Design the upright that carries the cover at the far end of a machine bed.

- Datums: the bed's centre line and its underside. Sideways positions are y, heights are z.
- It stands against a cross plate's end face, 20 mm high, with M8 threads at y 15 and 45, z 11.
- A sheet cover rests on it at z 197, held by two M4 screws at y ±100.
- A 1.6 kg valve terminal hangs on its outer face by two M5 screws at y -27 and 99, z 100.
- A 0.25 kg terminal box hangs there too, by two M5 screws at y -94 and -54, z 148.
- Two lugs are welded to the outer face, centred at y ±64, undersides at z 172.
- Loads: these weights, and a hand plugging in hoses.
- Weld spatter and dust. Forty a year.

Nothing passes through this end of the bed, so the post is a plain rectangle, 216 x 197 mm, laser cut from S235.

The thickness comes from the threads. At 10 mm, the M5 holes for valve terminal and box have two diameters of thread without nuts behind, which a second hand would have to hold from round the post's edge. The upper edge takes the cover's M4 screws directly, with 3 mm of metal on either side of each thread. A thinner sheet would need a folded flange there.

The width leaves 8 mm beyond the cover's screws. The height puts the top edge at the cover's underside, so the cover also steadies the post, which is otherwise held only by two M8 screws near its foot.

All holes are drilled in a jig. The lugs are welded on before painting.

The part in CadQuery (millimetres):

```python
"""End post, drawn lying flat: x is the brief's y, y is its z, and z runs from the face on the cross plate to the outer face."""

import cadquery as cq

COVER_T = 3
COVER_Z = 200
POST_T = 10
POST_W = 216
POST_H = COVER_Z - COVER_T
POST_SCREWS, COVER_SCREW_Y = [(15, 11), (45, 11)], 100
VALVE_AT, VALVE_SCREWS, TERMINALS_AT, TERMINAL_SCREWS = (36, 100), [(-63, 0), (63, 0)], (-74, 100), [(-20, 48), (20, 48)]  # outside the end post
M4_PITCH = 0.7
M8_CLEAR = 9


def tapped(body, m, pitch, depth):
    """A blind thread; its core hole goes two pitches deeper."""
    return body.cboreHole(round(m - pitch, 1), m, depth, depth + 2 * pitch)


POST_THREADS = [(s * COVER_SCREW_Y, 0) for s in (-1, 1)]

# carries the valves and the terminal box where a hand reaches them
post = (
    cq.Workplane("XY")
    .box(POST_W, POST_H, POST_T, centered=(True, False, False))
    .faces(">Z")
    .workplane(origin=(0, 0, POST_T))
    .pushPoints(POST_SCREWS)
    .hole(M8_CLEAR)
)
post = tapped(
    post.faces(">Y").workplane(origin=(0, POST_H, POST_T / 2)).pushPoints(POST_THREADS),
    4, M4_PITCH, 10,
)
for (y, z), points in ((VALVE_AT, VALVE_SCREWS), (TERMINALS_AT, TERMINAL_SCREWS)):
    post = (
        post.faces(">Z")
        .workplane(origin=(0, 0, POST_T))
        .pushPoints([(y + u, z + v) for u, v in points])
        .hole(5)
    )

result = post
```
